- Centres the rotor of a flooded underwater thruster and holds it endways. Motor torque goes from rotor to propeller without passing through this part.
- Datum: the rotor disc's thrust face; distances run away from the disc, mm.
- Disc: 316 stainless, 5.95 thick, bore 4.00, permanently joined.
- Two acetal sleeves, bore 5.0, at 0.05 to 9.05 and 27.05 to 36.05.
- Thrust collar, bore 5.0, at 36.3 to 42.3, held by an M3 set screw.
- 35 N of thrust either way, 3,500 rpm, wetted by sea water; no anode protects it.
- Eight a vehicle, 320 a year.

With no anode in reach, the shaft is the disc's own steel, 316, which also lets the two be welded.

The journal is 4.9 mm, which leaves 0.1 mm for water in the sleeves, and is ground because it runs on plastic. It extends 43 mm from the shoulder, just past the collar, and is chamfered to enter the sleeves.

The pin is ground to 4.025 mm, a 0.025 mm press in the disc, and the shoulder stops it square. It ends 0.2 mm below the disc's far face with a tapered tip, where a laser weld locks and seals the joint. That joint carries the 35 N when thrust pulls on the collar. There is no key or flat, since no drive torque passes. Bright bar is sawn, turned at both ends in a collet, then ground.

In a plain corner between pin and shoulder, a grinding wheel leaves a radius of about 0.2 mm, which would hold the disc's square-edged bore that far off the shoulder. So the pin has a relief groove at the shoulder, 0.5 mm wide and 0.1 mm below the ground surface, turned before grinding. Beyond it, 4.65 mm of the pin's full diameter grips the disc.

CAD program (CadQuery, mm):

```python
"""Rotor shaft. Its ground pin is pressed into the disc up to the shoulder; a laser weld round the pin's end locks and seals the fit.
The disc's thrust face, the brief's datum, lies at z = 8.05 here, and the brief's distances run from it toward -z."""

import cadquery as cq

SHAFT_D, SHAFT_END, PIN_D, PRESS = 4.9, -35, 4, 0.025
DISC_Z = (8.05, 14)
RELIEF_W, RELIEF_DEEP = 0.5, 0.1  # groove at the pin's root, where the grinding wheel runs out

SHAFT_PROFILE = [(0, SHAFT_END), (SHAFT_D / 2 - 0.4, SHAFT_END), (SHAFT_D / 2, SHAFT_END + 0.4), (SHAFT_D / 2, DISC_Z[0]), ((PIN_D + PRESS) / 2 - RELIEF_DEEP, DISC_Z[0]),
                 ((PIN_D + PRESS) / 2 - RELIEF_DEEP, DISC_Z[0] + RELIEF_W), ((PIN_D + PRESS) / 2, DISC_Z[0] + RELIEF_W),
                 ((PIN_D + PRESS) / 2, DISC_Z[1] - 0.8), (PIN_D / 2 - 0.3, DISC_Z[1] - 0.2), (0, DISC_Z[1] - 0.2)]

result = cq.Workplane("XZ").polyline(SHAFT_PROFILE).close().revolve(360, (0, 0), (0, 1))
```
